A toy robot's shin joins the knee servo to the ankle servo, whose axes are parallel and should lie as close together as the cases allow: within the shin the knee case's corners sweep a radius of 17.3 mm and the ankle case's 30.7 mm, the knee bends backward by 90°, and the ankle case, 30 mm deep and reaching 27 mm above its axis, leans 10° forward and 45° backward. Each case is 29.6 mm wide along its axis, and plugs aside only 21 mm deep beyond 9 mm from the middle of that width, with a 13 mm square, 2 mm thick drive tab standing 4.2 mm above one side on a 7.5 mm hub, and on the other a 4.8 mm pivot pin, pushed in from outside once the case is in place; either tab may bring 0.39 N m, and the 1.05 kg robot falls over often. Measured from midway between the axes, a side panel sits, on the drive tabs' side, on pins 6 mm above and below, and a front guard on pins at 0 and 6 mm up; a child fits it all without tools, and 60,000 a year must serve left and right legs alike.

The two swept radii add up to 48.0 mm, so I set the axes 48.5 mm apart. The shin is a channel open to the rear, where the knee folds and the ankle case leans back. Its front wall stands 20 mm ahead of the axes, because the leaning ankle case reaches 15 cos 10° + 27 sin 10° = 19.5 mm.

Both drive tabs slide in from the rear, into T-slots in blocks thickened to 6 mm. Detents on bars freed by slits hold them. The opposite wall has 5 mm holes for the pivot pins.

PC-ABS suits the sprung bars and the falls. The part is injection moulded: the core fills the channel and both slots, and a slide forms each side. Walls are about 3 mm, and about half that round the slots.

The part is symmetrical about its middle, so turned end for end it fits the other leg. The 3 x 3 grid of holes in front keeps the guard's pins in place either way up.

The model, in CadQuery:

```python
"""Shin. Two forks on one front wall, which faces -y. The axes are along x at z = +-SHIN_L / 2, the drive tabs on the +x side."""

import math
import cadquery as cq

GRID = 6
HALF = GRID / 2
DRAFT = 0.6
SLOPE = math.tan(math.radians(DRAFT))
HOLE_D, STEP_D, STEP_H = 4, 5, 0.8
IDLER_HOLE = 5
TAB_W, TAB_T, TAB_RISE = 13, 2, 4  # the rise is from the arm's inner face, which is 0.2 clear of the case
GROOVE_W = 1.8
SLOT_W, SLOT_H, SLOT_END = 13.7, 2.8, 7.6
SLOT_MID = TAB_RISE - TAB_T / 2
NECK_W, DETENT_H = 7.7, 0.4
RIB_W, RIB_RAMP, FLOOR_RIB_Y = 0.7, 1.5, 3.3
RIB_PLAY = 0.04  # the ribs' crests are level and all but touch the tab, so that it can't rock
BLIND_SLIT = (-5.5, 7.4, 1.1)
SLIT_EDGE, NECK_R = NECK_W / 2 + 2, 0.7
LIP_RIB_Y = SLIT_EDGE + 0.1  # the rib on each lip begins outside its slit
SERVO_W = 30
SERVO_HALF = SERVO_W / 2
SHIN_L = 48.5
FORK = SERVO_HALF + HALF  # outside of the shin's arms
SLOT_BLOCK = 18
SHIN_FRONT, SHIN_REAR, SHIN_END, SHIN_PLATE, SHIN_CORNER, SHIN_R = 23, 9, 33.5, 16, 9, 8


def frame(origin, x, z):
    return cq.Location(cq.Plane(origin, x, z))


def slot_rib(run, width):
    """A rib of a T-slot: its level crest lies on z = 0, and runs out in a ramp at x = run. Its flanks are drafted."""
    flanks = (
        cq.Workplane("YZ", origin=(-SLOT_END, 0, 0))
        .rect(width, GRID)
        .extrude(run + SLOT_END, taper=DRAFT)
    )
    return (
        cq.Workplane("XZ")
        .polyline([(-SLOT_END, -1), (run, -1), (run, -0.6), (run - RIB_RAMP, 0), (-SLOT_END, 0)])
        .close()
        .extrude(width, both=True)
        .intersect(flanks)
    )


def t_slot(run):
    """A ribbed T-slot with two detents. The tab's seat is the origin, +z goes into the piece, the mouth is at x = run."""
    grow, depth = 2 * run * SLOPE, SLOT_MID - SLOT_H / 2
    thick, wide = (TAB_T + RIB_PLAY) / 2, (TAB_W + RIB_PLAY) / 2
    edge = [
        (-NECK_W / 2, NECK_W / 2),
        (-GROOVE_W / 2, NECK_W / 2),
        (0, NECK_W / 2 - DETENT_H),
        (GROOVE_W / 2, NECK_W / 2),
        (run - 1, NECK_W / 2 + run * SLOPE),
        (run, NECK_W / 2 + 0.5),
    ]
    slot = (
        cq.Workplane("ZY", origin=(run, 0, SLOT_MID))
        .rect(SLOT_H + grow, SLOT_W + grow)
        .extrude(run + SLOT_END, taper=DRAFT)
    )
    rib, lip_rib = slot_rib(run, RIB_W).val(), slot_rib(run, 2).val()
    for side in (1, -1):
        slot = (
            slot.cut(rib.moved(frame((0, side * FLOOR_RIB_Y, SLOT_MID + thick), (1, 0, 0), (0, 0, -1))))
            .cut(rib.moved(frame((0, side * wide, SLOT_MID), (1, 0, 0), (0, -side, 0))))
            .cut(lip_rib.moved(cq.Location((0, side * (LIP_RIB_Y + 1), SLOT_MID - thick))))
        )
    neck = (
        cq.Workplane("XY", origin=(0, 0, -0.5))
        .polyline([(x, -y) for x, y in edge] + edge[::-1])
        .close()
        .extrude(depth + 1)
        .edges("|Z and <X")
        .fillet(NECK_R)
    )
    return slot.union(neck)


def shin_room():
    """The hollow of the shin, which opens toward +y."""
    front = HALF - SHIN_FRONT
    return (
        cq.Workplane("XY")
        .polyline([
            (SERVO_HALF + front * SLOPE, front),
            (SERVO_HALF + SERVO_W * SLOPE, SERVO_W),
            (-SERVO_HALF - SERVO_W * SLOPE, SERVO_W),
            (-SERVO_HALF - front * SLOPE, front),
        ])
        .close()
        .extrude(2 * SHIN_END, both=True)
        .edges("|Z and <Y")
        .fillet(SHIN_R - HALF)
    )


edge = [(-SHIN_FRONT, SHIN_PLATE), (-SHIN_CORNER, SHIN_END), (SHIN_REAR - 1, SHIN_END - 0.2), (SHIN_REAR, SHIN_END - 1.2)]
axes = (SHIN_L / 2, -SHIN_L / 2)

outline = (
    cq.Workplane("YZ")
    .polyline([(y, -z) for y, z in edge] + edge[::-1])
    .close()
    .extrude(SERVO_W, both=True)
)
blocks = (
    cq.Workplane("YZ", origin=(FORK, -0.5, 0))
    .pushPoints([(0, z) for z in axes])
    .box(SLOT_BLOCK + 1, SLOT_BLOCK - 1.6, HALF, centered=(True, True, False))
)
shin = (
    cq.Workplane("XY", origin=(0, (SHIN_REAR - SHIN_FRONT) / 2, 0))
    .box(2 * FORK, SHIN_REAR + SHIN_FRONT, 2 * SHIN_END)
    .edges("|Z and <Y")
    .fillet(SHIN_R)
    .intersect(outline)
    .cut(shin_room())
    .union(blocks)
)

slot = t_slot(SHIN_REAR).val()
for z in axes:
    shin = shin.cut(slot.moved(frame((SERVO_HALF, 0, z), (0, 1, 0), (1, 0, 0))))

# The slits behind a T-slot's detents. Where the lips face into a fork, they are cored through the slot's floor.
start, end, bar = BLIND_SLIT
width = SLIT_EDGE - NECK_W / 2 - bar
flex_windows = (
    cq.Workplane("YZ", origin=(SERVO_HALF - 0.5, (start + end) / 2, 0))
    .pushPoints([(0, z + side * (SLIT_EDGE - width / 2)) for z in axes for side in (1, -1)])
    .slot2D(end - start, width)
    .extrude(5 * GRID)
)

# The opening behind a blind T-slot through which the mould forms its detents.
detent_windows = (
    cq.Workplane("YZ", origin=(SERVO_HALF + SLOT_MID, -NECK_W / 4, 0))
    .pushPoints([(0, z) for z in axes])
    .rect(NECK_W / 2, NECK_W)
    .extrude(GRID)
)

# A shallow drafted groove in a wall's inner face, where pins' barbs spread.
length = SHIN_REAR + HALF
barb_channel = (
    cq.Workplane("XZ", origin=(SERVO_HALF, SHIN_REAR, 0))
    .rect(2 * (STEP_H + length * SLOPE), 2 * GRID + STEP_D + 2 * length * SLOPE)
    .extrude(length, taper=DRAFT)
)
shin = shin.cut(flex_windows).cut(detent_windows).cut(barb_channel)

# Stepped pin holes in the front wall
inner_steps = (
    cq.Workplane("XZ", origin=(0, HALF - SHIN_FRONT, 0))
    .rarray(GRID, GRID, 3, 3)
    .circle(STEP_D / 2)
    .extrude(STEP_H, both=True)
)
shin = (
    shin.cut(inner_steps)
    .copyWorkplane(cq.Workplane("XZ", origin=(0, -SHIN_FRONT, 0)))
    .rarray(GRID, GRID, 3, 3)
    .cboreHole(HOLE_D, STEP_D, STEP_H, HALF)
)

# Pin holes that are cored from one side only
inner = [(y, z + dz) for z in axes for y, dz in ((-GRID, 0), (0, -GRID), (0, GRID))] + [(-GRID, z) for z in (-GRID, 0, GRID)]
shin = (
    shin.copyWorkplane(cq.Workplane("ZY", origin=(-FORK, 0, 0)))
    .pushPoints([(z, y) for y, z in inner])
    .cboreHole(HOLE_D, STEP_D, STEP_H, HALF + 0.4)
    .copyWorkplane(cq.Workplane("YZ", origin=(FORK, 0, 0)))
    .pushPoints([(0, z) for z in (-GRID, 0, GRID)])
    .cboreHole(HOLE_D, STEP_D, STEP_H, HALF + 0.4)
)

# The pivot pin's bearing in the arm opposite the drive tab
shin = (
    shin.copyWorkplane(cq.Workplane("ZY", origin=(-FORK, 0, 0)))
    .pushPoints([(z, 0) for z in axes])
    .hole(IDLER_HOLE, HALF + 0.4)
)

result = shin
```
